This part carries a microplate under dispensing tips. Datum: nest centre, on the plate's seat; the plate's long side lies along y.

- Plate: 127.76 x 85.48 ±0.25, up to 300 g, dropped in and lifted by hand.
- Drive saddle: top at z -6, M3 screws on a 20 x 20 square about x 91, y -41. There the carrier is squared to the tips.
- Hood slot, which the connection passes: z -7 to 7.
- Clamping lever at the +x, -y corner: 8 thick, underside z -3.4, on a 3.94 pin at x 54, y -61 whose head bears at z -6. It swings 20°; without a plate its heel must stop at y -68.7. Its tail reaches x 85.
- Lever spring: 4 across, along y at x 73.5, z 0.5, seated at y -47.7.
- Transport lock: M4 threads at y -49.4, x 48 and 61.5.

It is splashed with reagent and wiped with 70% ethanol. Build 1,000 a year.

The plate hangs 91 mm from its support, so stiffness and a flat seat matter. The carrier is milled from one piece of 6061-T6 and anodised against reagent.

The plate lies on a 6 mm base. An arm 25.4 mm wide runs to the saddle. Taken as that section all the way, it bends by 3 x 91³ / (3 x 69,000 x 457) = 0.024 mm under a full plate. The plate's middle lies 41 mm to the side of the arm's, so the arm also twists, which adds 3 x 41² x 91 / (26,000 x 1,560) = 0.011 mm there: 0.035 mm in all.

Three corners have stops 5 mm high, 86.2 x 128.4 mm apart, so the largest plate still drops in. They have 1.2 mm lead-ins, and round reliefs where the cutter can't leave a sharp corner. The long sides stay open between them for fingers.

The fourth corner is a pocket 3.5 mm deep for the lever, whose 1.5 mm end wall stops the heel. A raised boss on the arm holds the spring in a 6 mm deep seat and gives the M4 threads 11 mm of length.

A window of 69 x 67.5 mm takes out 75 g. The saddle's holes are 3.4 mm, which leaves play for squaring.

The model, in OpenSCAD:

```openscad
// Carrier.

$fn = 96;
eps = 0.01;

NEST_AT_X = 67;
NEST = [86.2, 128.4];  // SBS nest, ANSI/SLAS 1
CARRIER = [92, 134];
CARRIER_T = 6;
POST_H = 5;
LEAD_IN = 1.2;
ARM_Y = -41;
ARM_HALF = 12.7;
BOSS_W = 8.7;
BOSS_END = 77.5;
POCKET = 3.5;
PIVOT = [54, -61];
LEVER_SWING = 20;
LEVER_HEEL = [4.5, -6.6];
SPRING_X = 73.5;
LOCK_THREADS = [[48, -49.4], [61.5, -49.4]];
CAR_PITCH = 20;
RAIL_X = 158;
CLEAR_M3 = 3.4;
NEST_R = 4;

// the spring's seat
SEAT_Z = 0.5;
SEAT_D = 4.5;
SEAT_DEPTH = 6;

w = CARRIER.x / 2;
l = CARRIER.y / 2;
nw = NEST.x / 2;
nl = NEST.y / 2;
edge = ARM_Y - ARM_HALF;
heel = PIVOT.y - LEVER_HEEL.x * sin(LEVER_SWING) + LEVER_HEEL.y * cos(LEVER_SWING);  // where the lever stops when no plate is there
end = RAIL_X - NEST_AT_X + 14;
tab = PIVOT.x + 5.5;

function xy(p) = [p[0], p[1]];
function unit(v) = v / norm(v);

// The arc that rounds corner p, between its neighbours a and b.
function arc(a, p, b, r) =
    let (
        u = unit(a - p),
        v = unit(b - p),
        half = acos(u * v) / 2,
        c = p + unit(u + v) * r / sin(half),
        s = p + u * r / tan(half) - c,
        start = atan2(s.y, s.x),
        sweep = sign(cross(v, u)) * (180 - 2 * half),
        n = ceil(abs(sweep) * $fn / 360)
    )
    [for (i = [0 : n]) c + r * [cos(start + sweep * i / n), sin(start + sweep * i / n)]];

// A polygon of [x, y], or [x, y, corner radius].
module outline(points) {
    n = len(points);
    polygon([
        for (i = [0 : n - 1])
            let (p = points[i])
            each len(p) > 2
                ? arc(xy(points[(i + n - 1) % n]), xy(p), xy(points[(i + 1) % n]), p[2])
                : [p]
    ]);
}

module patch(xs, ys) {
    translate([xs[0], ys[0]])
        square([xs[1] - xs[0], ys[1] - ys[0]]);
}

// Holes down from their mouths.
module bore(mouths, d, depth, top = 0) {
    for (p = mouths)
        translate([p.x, p.y, top - depth - eps])
            cylinder(d = d, h = depth + 2 * eps);
}

module carrier_outline() {
    outline([
        [-w, -l, 5],
        [nw, -l, 2.2],
        [nw, heel - 1.5],
        [tab, heel - 1.5],
        [tab, edge, 2.2],
        [end, edge, 2],
        [end, ARM_Y + ARM_HALF, 2],
        [w, ARM_Y + ARM_HALF, 3.2],
        [w, l, 5],
        [-w, l, 5]
    ]);
}

module plate() {
    translate([0, 0, -CARRIER_T])
        linear_extrude(CARRIER_T)
            difference() {
                carrier_outline();
                offset(r = 5) offset(delta = -5)
                    patch([-34.5, 34.5], [-46, 21.5]);
            }
}

// the corner stops and the boss
module posts() {
    translate([0, 0, -1])
        linear_extrude(POST_H + 1)
            difference() {
                intersection() {
                    carrier_outline();
                    union() {
                        patch([-w, -28], [-l, -48]);
                        patch([-w, -27], [42, l]);
                        patch([29, w], [42, l]);
                        patch([nw, BOSS_END], [edge, edge + BOSS_W]);
                    }
                }
                square(NEST, center = true);
                for (s = [[-1, -1], [-1, 1], [1, 1]])
                    translate([s.x * (nw - 1.8), s.y * (nl - 1.8)])
                        circle(3.1);
            }
}

// The nest's mouth, widening upwards at 45 degrees.
module lead_in() {
    hull()
        for (x = [-1, 1], y = [-1, 1])
            translate([x * (nw - NEST_R), y * (nl - NEST_R), POST_H - LEAD_IN - 1])
                cylinder(r1 = NEST_R - 1, r2 = NEST_R + LEAD_IN + 1, h = LEAD_IN + 2);
}

difference() {
    union() {
        plate();
        posts();
    }
    lead_in();

    // the lever's seat
    translate([0, 0, -POCKET])
        linear_extrude(POCKET + POST_H + eps)
            outline([[25.5, heel], [tab + 2.2, heel], [tab + 2.2, edge], [nw, edge, 3]]);

    bore([[-30, 30], [30, 30]], 3.2, CARRIER_T);
    bore([for (i = [-1, 1], j = [-1, 1])
            [RAIL_X - NEST_AT_X + i * CAR_PITCH / 2, ARM_Y + j * CAR_PITCH / 2]],
         CLEAR_M3, CARRIER_T);
    bore(LOCK_THREADS, 4, CARRIER_T + POST_H, POST_H);
    bore([PIVOT], 4, CARRIER_T);

    // the spring's seat
    translate([SPRING_X, edge - eps, SEAT_Z])
        rotate([-90, 0, 0])
            cylinder(d = SEAT_D, h = SEAT_DEPTH + eps);
}
```
